- Job: join a small camera's first swivelling link to the end of an arm tube. The mount must also turn about the tube when set by hand, and then hold.
- Datum: the tube's end face.
- Tube: 20 mm outside. A 3 mm camera lead leaves through its end, threaded with bare crimped contacts.
- Padded sleeve: 76 mm across, ending 22 mm behind the datum.
- Link: two fingers, 3 mm thick and 3.2 mm apart, rounded to 7.5 mm about an M5 thumb screw. The pivot lies 8 mm behind the datum and 24 mm off the tube's axis, square to it.
- From pointing straight out, the link swings 93° forward, but may go only 20° back, or it meets the sleeve.
- Load: 0.1 kg at up to 100 mm.
- Volume: 20 a year.

Clamp, fork, nut pocket and end stop in one small piece would take several set-ups to mill. Printed in PA12 it needs no tool at 20 a year.

A cup with a 20.2 mm bore takes 20 mm of tube, which ends 2 mm short of the sleeve. The cup's wall is slit, and an M4 screw through two ears squeezes it. The 3 mm slit lets a cup printed slightly large still grip before the ears meet. The ears point away from the link. The cup's 3 mm cap stops the tube, and its 9.5 mm hole passes the lead with its contacts.

Three fingers of 3 mm with 3.2 mm gaps interleave with the link's two, so the thumb screw squeezes four pairs of faces. The load is only 0.1 × 9.81 × 0.1 = 0.1 N·m. A hexagonal pocket keeps the M5 nut from turning.

On the sleeve's side a horn rises beside the fork and stops the link at 20° back.

CAD program (CadQuery, mm):

```python
"""Camera mount. A slit cup on the tube's end, with the first knuckle on its side.
The origin lies on the tube's axis, level with the pivot and 8 behind the tube's end face; z points out of the tube."""

import math
import cadquery as cq

ARM_END = 88
ARM_SOCKET_D = 28
ARM_BORE = 20.2
SLIT, EAR_T, EAR_L, EAR_W = 3, 5.5, 11, 14  # the slit lets the printed cup close on its tube before the ears meet
MOUNT_AT, MOUNT_OUT, MOUNT_L, MOUNT_CAP, MOUNT_BACK = 80, 24, 20, 3, 20
FINGER_R = 7.5
FINGER_T = 3
FINGER_GAP = 3.2
FINGER_ROOT = 8
FORK_W = 3 * FINGER_T + 2 * FINGER_GAP
CLEAR = {2.5: 2.9, 3: 3.4, 4: 4.5, 5: 5.5}  # ISO 273 medium
NUT = {3: (5.5, 2.4), 4: (7, 3.2), 5: (8, 4.7)}  # ISO 4032


def nut_corners(size):
    """Diameter over the corners of a nut's pocket."""
    return (NUT[size][0] + 0.2) / math.cos(math.radians(30))


def clamp_ears(body, place, r, long, beyond=0):
    """Two ears on a collar of outside radius r about the place's z, and a slit that runs so far beyond them; they point along its x, and an M4 screw crosses them along its y."""
    seat = cq.Plane(origin=(r + EAR_L / 2 - 0.5, -EAR_T - SLIT / 2, 0), xDir=(0, 0, 1), normal=(0, -1, 0))
    screw = cq.Workplane(seat).circle(CLEAR[4] / 2).extrude(-(2 * EAR_T + SLIT))
    pocket = cq.Workplane(seat).polygon(6, nut_corners(4)).extrude(-2)
    ears = (
        cq.Workplane("XY", origin=(r - 4, 0, 0))
        .box(EAR_L + 4, 2 * EAR_T + SLIT, long, centered=(False, True, True))
        .cut(screw)
        .cut(pocket)
    )
    slit = cq.Workplane("XY", origin=(0, 0, beyond / 2)).box(
        r + EAR_L, SLIT, long + abs(beyond) + 0.01, centered=(False, True, True)
    )
    return body.union(ears.val().moved(place)).cut(slit.val().moved(place))


LEAD_WAY = 9.5


def fingers(body, place, at, root):
    """Fingers about the plane's normal, from their round ends to y = root."""
    for x in at:
        finger = (
            cq.Workplane(place)
            .workplane(offset=x - FINGER_T / 2)
            .moveTo(FINGER_R, root)
            .lineTo(FINGER_R, 0)
            .threePointArc((0, FINGER_R), (-FINGER_R, 0))
            .lineTo(-FINGER_R, root)
            .close()
            .moveTo(0, 0)
            .circle(CLEAR[5] / 2)
            .extrude(FINGER_T)
        )
        body = body.union(finger)
    return body


def three_fingers(body, place):
    body = fingers(body, place, (-FINGER_T - FINGER_GAP, 0, FINGER_T + FINGER_GAP), -FINGER_ROOT)
    boss = (
        cq.Workplane(place)
        .workplane(offset=FORK_W / 2)
        .circle(FINGER_R - 0.8)
        .polygon(6, nut_corners(5))
        .extrude(4)
    )
    return body.union(boss)  # keeps the nut from turning


# the pivot runs along the normal, and y points away from the tube
MOUNT_KNUCKLE = cq.Plane(origin=(0, -MOUNT_OUT, 0), xDir=(0, 0, 1), normal=(1, 0, 0))
MOUNT_END = ARM_END - MOUNT_AT
MOUNT_CLAMP = cq.Location((0, 0, MOUNT_END - MOUNT_L + EAR_W / 2), (0, 0, 1), 90)

mount = (
    cq.Workplane("XY", origin=(0, 0, MOUNT_END - MOUNT_L))
    .circle(ARM_SOCKET_D / 2)
    .extrude(MOUNT_L + MOUNT_CAP)
    .faces(">Z")
    .edges()
    .fillet(2)
)
mount = mount.union(
    cq.Workplane(MOUNT_KNUCKLE).center(0, -FINGER_ROOT - 4).box(2 * FINGER_R, 8, FORK_W)
)
mount = three_fingers(mount, MOUNT_KNUCKLE)


def side(s):
    back = math.radians(MOUNT_BACK)
    return (-FINGER_R * math.cos(back) - s * math.sin(back), s * math.cos(back) - FINGER_R * math.sin(back))


tip = side(FINGER_ROOT + 1.5)
horn = [
    side(3),
    tip,
    (MOUNT_END - MOUNT_L, tip[1]),
    (MOUNT_END - MOUNT_L, -13),
    (-FINGER_R, -13),
    (-FINGER_R, -FINGER_ROOT),
    (-8.2, -FINGER_ROOT),
]
mount = mount.union(
    cq.Workplane(MOUNT_KNUCKLE).polyline(horn).close().extrude(FINGER_T + FINGER_GAP / 2 - 0.5, both=True)
)  # stops the link short of the sleeve
mount = clamp_ears(mount, MOUNT_CLAMP, ARM_SOCKET_D / 2, EAR_W, MOUNT_L - EAR_W - 1)
mount = mount.cut(cq.Workplane("XY", origin=(0, 0, MOUNT_END)).circle(ARM_BORE / 2).extrude(-MOUNT_L))
mount = mount.cut(cq.Workplane("XY", origin=(0, 0, MOUNT_END + MOUNT_CAP)).circle(LEAD_WAY / 2).extrude(-MOUNT_CAP))

result = mount
```
